In a meter socket, an M5 screw clamps a contact on to a copper strap from below, through a moulded phenolic web. Phenolic creeps, so the clamping force must bypass it. That is this part's task.

Measure from the strap's underside, which rests on the web. The web is 3 mm thick with a 9.6 mm hole on the screw's axis. Below it is a pocket about 16 mm square, with 1.5 mm radii round its ceiling. The screw has an 11 mm conical washer under its head, which bears on your part. The same part should also keep strap and contact from lifting out of the moulding, with hardly any play. Every tenth of length brings the live screw head nearer to earthed metal, so keep it short. We use 200,000 a year.

The clamping force goes from washer to strap through a steel shank, 9 mm outside with a 5.3 mm bore: 41.6 mm2 of metal in compression.

The shank stands 3.15 mm above its flange and the web is 3 mm thick. The strap is therefore clamped on steel, and the moulding keeps 0.15 of play. If the phenolic shrinks or creeps, the contact stays tight.

The flange is 13 mm across and 1.2 thick. It is wider than the 9.6 hole, so it holds the strap and contact down, and it gives the 11 mm washer a full seat. At 13 it just fits on the ceiling's flat between the corner radii. The total length is only 4.35.

A short headed tube without undercuts, at 200,000 a year, suits cold heading: formed from wire, pierced, then zinc plated.

CAD program (build123d, mm):

```python
"""Bush, flange down: z = 0 is the flange's underside, and the strap's underside lies at z = BUSH_L.
It bears on the strap, so that the screw clamps only metal; its flange keeps strap and contact in the moulding."""

from build123d import *

BLOCK_WALL = 3
BUSH_D, BUSH_FLANGE_D, BUSH_FLANGE_T, BUSH_FLOAT = 9, 13, 1.2, 0.15
WASHER_BORE = 5.3
BUSH_L = BUSH_FLANGE_T + BUSH_FLOAT + BLOCK_WALL
UP = (Align.CENTER, Align.CENTER, Align.MIN)

with BuildPart() as bush:
    Cylinder(BUSH_FLANGE_D / 2, BUSH_FLANGE_T, align=UP)
    Cylinder(BUSH_D / 2, BUSH_L, align=UP)
    Hole(WASHER_BORE / 2)

result = bush.part
```
